Two of these links, one on each side of the leg, carry the thigh in a knee exercise machine. Each swings about a low hip pivot and is lifted at the knee.

Datum: the hip pivot, with x toward the knee and y outward.

1. Hip: a fork with a gap of 7.1 mm centred on y = 0, its lugs 15 mm in radius. The link turns on a flanged bush, 14 mm barrel, 0.8 mm flange.
2. Knee: an M8 bolt at x = 265 clamps the link against a sleeve that ends at y = 37.
3. Two thigh cradles, each 38 mm along x, join the outer face at x = 97 and 183.
4. Load: 360 N along the line between the pivots, either way, plus a share of an 85 N thigh.
5. It is seen and touched, and gets wiped clean.
6. Twenty a year, used in pairs that must swing together.

The two pivots lie in different planes, so the link is a flat bar with a sideways joggle. I take 25 × 5 mm stainless 304. With the bush's flange, 5 mm still leaves play in the 7.1 mm gap. The steel welds to the cradles and needs no paint.

The joggle shifts the bar 39.5 mm between x = 41 and 74. It begins clear of the fork and runs out where the first cradle starts. The worst bending is at its outer corner, 28.5 mm off the line between the pivots: 360 × 28.5 / 104 = 99 MPa, about half of yield.

The blank is laser cut with round ends and bent twice on the brake. The hip bore is 14 mm for a pressed bush. The knee hole is 8.2 mm, because the bolt clamps the bar there. Both are reamed in line with the opposite bar after welding, which would otherwise pull them out of true.

The model, in FreeCAD:

```python
"""Thigh bar."""

from math import atan2, cos, pi, sin, tan

import FreeCAD as App
import Part
from FreeCAD import Vector

THIGH = 265
CLEAR = {2: 2.4, 3: 3.4, 4: 4.5, 5: 5.5, 6: 6.6, 8: 8.2}
BAR_W, BAR_T, BAR_R = 25, 5, 7
NARROW_Y, THIGH_Y = 38, 77.5  # middle of the bar at the hip and at the knee, from the machine's middle plane
THIGH_JOGGLE = (41, 74)
BUSH_SEAT = 14


def strip(length, joggle, y0, y1, t):
    """The section of a bent strip."""
    angle = atan2(y1 - y0, joggle[1] - joggle[0])
    radius = BAR_R + t / 2
    setback = radius * tan(angle / 2)
    first = Vector(joggle[0] - setback, y0 + radius, 0)
    second = Vector(joggle[1] + setback, y1 - radius, 0)
    # the ends run past the bar, whose outline trims them
    start, end = -BAR_W, length + BAR_W

    sides = []
    for side in (-t / 2, t / 2):
        a = [first + Vector(cos(v), sin(v), 0) * (radius - side)
             for v in (-pi / 2, -pi / 2 + angle / 2, -pi / 2 + angle)]
        b = [second + Vector(cos(v), sin(v), 0) * (radius + side)
             for v in (pi / 2 + angle, pi / 2 + angle / 2, pi / 2)]
        sides.append([
            Part.makeLine(Vector(start, y0 + side, 0), a[0]),
            Part.Arc(*a).toShape(),
            Part.makeLine(a[2], b[0]),
            Part.Arc(*b).toShape(),
            Part.makeLine(b[2], Vector(end, y1 + side, 0)),
        ])
    lower, upper = sides
    start_edge = Part.makeLine(Vector(start, y0 + t / 2, 0), Vector(start, y0 - t / 2, 0))
    end_edge = Part.makeLine(Vector(end, y1 - t / 2, 0), Vector(end, y1 + t / 2, 0))
    return Part.Face(Part.Wire([*lower, end_edge, *reversed(upper), start_edge]))


def slot(length, width, y):
    """The outline of the bar, seen along Y."""
    r = width / 2
    return Part.Face(Part.Wire([
        Part.makeLine(Vector(0, y, -r), Vector(length, y, -r)),
        Part.Arc(Vector(length, y, -r), Vector(length + r, y, 0), Vector(length, y, r)).toShape(),
        Part.makeLine(Vector(length, y, r), Vector(0, y, r)),
        Part.Arc(Vector(0, y, r), Vector(-r, y, 0), Vector(0, y, -r)).toShape(),
    ]))


THIGH_BORES = [(0, 0, BUSH_SEAT), (THIGH, 0, CLEAR[8])]

section = strip(THIGH, THIGH_JOGGLE, 0, THIGH_Y - NARROW_Y, BAR_T)
section.translate(Vector(0, 0, -BAR_W))
link = section.extrude(Vector(0, 0, 2 * BAR_W))
link = link.common(slot(THIGH, BAR_W, -THIGH_Y).extrude(Vector(0, 2 * THIGH_Y, 0)))
for x, z, d in THIGH_BORES:
    link = link.cut(Part.makeCylinder(d / 2, 2 * THIGH_Y, Vector(x, -THIGH_Y, z), Vector(0, 1, 0)))

result = link
Part.show(result)
```
